This is the rear member of a square robot frame, 609.6 mm on a side, built from 25.4 mm square T-slot bars with 6.5 mm slots. Measure everything from end A, which butts against the side of the right-hand rail. The left-hand rail butts against your front face, centred at 571.5 mm, and its outer side is flush with your far end at 584.2 mm. Two inner rails butt against the same face at 109.4 and 449.4 mm. Two posts stand on your top face at 52.4 and 506.4 mm.

Every butting bar carries a 1/4-20 button screw in its end. You must hold the head, which is tightened with a 5/32 in hex key after the frame is together. Two people lift the machine by its ends, so allow 165 N at mid-length. Indoor use. We need one a year.

Five bars have to be caught and then tightened from outside, so I use the same 25.4 mm T-slot bar in 6063-T6, sawn to 584.2 mm. The slots take the screw heads wherever the neighbours land, and only the key needs a hole.

Three 5.2 mm holes run through from front to back, at 109.4, 449.4 and 571.5 mm from end A. Two more run from bottom to top at 52.4 and 506.4 mm. They pass a 5/32 in key and are narrower than the 6.5 mm slots, so they leave the lips whole. End A is tapped 1/4-20, 14 mm deep, for its own screw into the right-hand rail.

Lifted at the middle, the rail sees 165 x 584 / 4 = 24 N m. The lip strips alone give a section modulus of 880 mm3, so the stress is 27 MPa. One jig drills all the holes.

The model, in build123d:

```python
"""Rear rail. x runs along the bar from its mid-length: end A is at x = -292.1, the front face at +y, the top at +z."""

import math
from build123d import *

INCH = 25.4
SIDES = (-1, 1)  # right (toward end A), left
QUARTER = INCH / 4
BAR = INCH
SLOT_W, LIP, CAVITY_W, WEB, CORE_W, CORE_D = 6.5, 2.2, 14.6, 2.2, 9, 5.2
BAR_CORNER, FLUTE_W, FLUTE_DEEP, FLUTES_AT = 1.2, 2, 0.15, (-9.4, -5.8, 5.8, 9.4)
END_TAP_DEEP, ACCESS_D = 14, 5.2  # tapped ends and key holes of the end fasteners
FRAME = 24 * INCH
RAIL_LENGTH = FRAME - BAR  # the four outer rails lie as a pinwheel
INNER_X = 170
POST_X = 227
CORNER_HOLE = RAIL_LENGTH / 2 - BAR / 2
INNER_HOLES = [s * INNER_X - BAR / 2 for s in SIDES]
REAR_RAIL = (RAIL_LENGTH, [-1], [*INNER_HOLES, CORNER_HOLE], [s * POST_X - BAR / 2 for s in SIDES], ACCESS_D)


def bar_outline():
    """Corners of the extrusion's outside, counterclockwise: four faces, each with its T-slot and flutes."""
    top, slope = BAR / 2, WEB / math.sqrt(2)
    slot = [(SLOT_W / 2, top), (SLOT_W / 2, top - LIP), (CAVITY_W / 2, top - LIP), (CAVITY_W / 2, CAVITY_W / 2 + slope), (CORE_W / 2 - slope, CORE_W / 2)]
    flutes = [p for at in FLUTES_AT[:1:-1] for p in ((at + FLUTE_W / 2, top), (at, top - FLUTE_DEEP), (at - FLUTE_W / 2, top))]
    half = flutes + slot
    face = [(top, top), *half, *[(-t, n) for t, n in half[::-1]]]
    return [(t * c - n * s, t * s + n * c) for c, s in ((1, 0), (0, 1), (-1, 0), (0, -1)) for t, n in face]


def bar_section():
    with BuildSketch(Plane.YZ) as sketch:
        Polygon(*bar_outline(), align=None)
        fillet([v for v in sketch.vertices() if min(abs(v.X), abs(v.Y)) > BAR / 2 - 0.01], BAR_CORNER)
        Circle(CORE_D / 2, mode=Mode.SUBTRACT)
    return sketch.sketch


def make_bar(length, tapped, level, upright, upright_d):
    with BuildPart() as part:
        extrude(bar_section(), length / 2, both=True)
        for end in tapped:
            with Locations((end * (length - END_TAP_DEEP) / 2, 0, 0)):
                Cylinder(QUARTER / 2, END_TAP_DEEP, rotation=(0, 90, 0), mode=Mode.SUBTRACT)
        for x in level:
            with Locations((x, 0, 0)):
                Cylinder(ACCESS_D / 2, BAR, rotation=(90, 0, 0), mode=Mode.SUBTRACT)
        for x in upright:
            with Locations((x, 0, 0)):
                Cylinder(upright_d / 2, BAR, mode=Mode.SUBTRACT)
    return part.part


result = make_bar(*REAR_RAIL)
```
